A vertical slide carries a cutting head, and two inductive switches must see when it nears either end of its travel. Design the target that they sense.

- It fixes to the slide's side edge by two M4 threads, one above the other, 16 mm apart. The slide is 16 mm thick and the threads are on its middle.
- The switches stand still. Their sensing faces lie 37 mm behind the line of threads and are centred 20 mm out from the slide's edge. Each is 18 mm wide and senses steel at up to 5 mm.
- With the slide at zero, the upper switch's middle is 20 mm above the middle of the threads and the lower one's 250 mm below.
- The slide's stops are at +10 and -240 mm. Each switch should trip 5 mm before its stop.
- Speed 0.5 m/s. Number: 40 a year.

The switches sense steel, so the target is S235, zinc-plated. It is a small angle, laser-cut from 1.9 mm sheet and bent once.

One leg, 42 mm long, lies on the slide's edge with two 4.5 mm holes for the M4 screws. The other turns outward by 30 mm and passes in front of the switches. That covers their 18 mm width, which starts 11 mm and ends 29 mm from the slide.

The sensing leg runs 3 mm from the switch faces. That is well inside the 5 mm range and still leaves room for the slide's play and the bend's error.

Its height of 30 mm sets both trip points. At +5 mm the upper edge, 15 mm above the screws, reaches the upper switch's middle at 20. At -235 mm the lower edge reaches the lower switch's middle at -250. One piece therefore serves both ends and needs no adjustment.

The model, in build123d:

```python
"""Z flag. Passes over the Z limit switches.

The slide's edge is x = 80, the line of threads y = -75 and their middle z = 0; x runs outward, y back toward the switches, z up.
"""

from build123d import *

PANEL = 1.9
CLEAR = {3: 3.4, 4: 4.5, 5: 5.5, 6: 6.6, 8: 9, 10: 11, 12: 13.5}
EAST = (1, 0, 0)
BLOCK = {30: (45, 6, 60, 97.4, 70, 40, 10), 25: (40, 5.5, 48, 84, 58, 35, 8), 15: (28, 4.3, 34, 61.4, 39.4, 26, 5)}
BASE_WEB = 20
BASE_T = 39
SLIDE_Y = -BASE_T - BLOCK[15][0]
SLIDE_T = 16
SLIDE_W = 160
SLIDE_FACE = SLIDE_Y - SLIDE_T
FLAG_W = 30
SWITCH = (18, 35, 18)


def way(point, direction):
    """A place at the point whose +z is the direction."""
    return Plane(origin=point, z_dir=direction).location


def boss(points, direction, d, length, mode=Mode.ADD):
    with Locations(*[way(p, direction) for p in points]):
        Cylinder(d / 2, length, align=(Align.CENTER, Align.CENTER, Align.MIN), mode=mode)


def drill(points, direction, d, depth):
    boss(points, direction, d, depth, Mode.SUBTRACT)


def beside(points, t):
    """The line that runs t to the left of the points."""
    normals = [Vector(a[1] - b[1], b[0] - a[0]).normalized() for a, b in zip(points, points[1:])]
    shifts = [(m + n) / (1 + m.dot(n)) * t for m, n in zip(normals[:1] + normals, normals + normals[-1:])]
    return [(p[0] + s.X, p[1] + s.Y) for p, s in zip(points, shifts)]


def bent(points, t, radius=None):
    """The section of a bent sheet: the metal lies left of the points, each bend has the inside radius."""
    radius, far = radius or round(t * 1.3 * 2) / 2, beside(points, t)
    with BuildSketch(mode=Mode.PRIVATE) as face:
        Polygon(*points, *far[::-1], align=None)
        for a, b, c, d in zip(points, points[1:], points[2:], far[1:]):
            turns_left = (b[0] - a[0]) * (c[1] - b[1]) > (b[1] - a[1]) * (c[0] - b[0])
            for corner, r in ((b, radius + t * turns_left), (d, radius + t * (not turns_left))):
                fillet(face.vertices().sort_by_distance((*corner, 0))[0], r)
    return face.sketch


face = -BASE_WEB - SWITCH[2] - 3
with BuildPart() as flag:
    extrude(bent([(SLIDE_W / 2 + 30, face), (SLIDE_W / 2, face), (SLIDE_W / 2, SLIDE_FACE)], PANEL), amount=FLAG_W / 2, both=True)
    drill([(SLIDE_W / 2, SLIDE_Y - SLIDE_T / 2, z) for z in (-8, 8)], EAST, CLEAR[4], PANEL)

result = flag.part
```
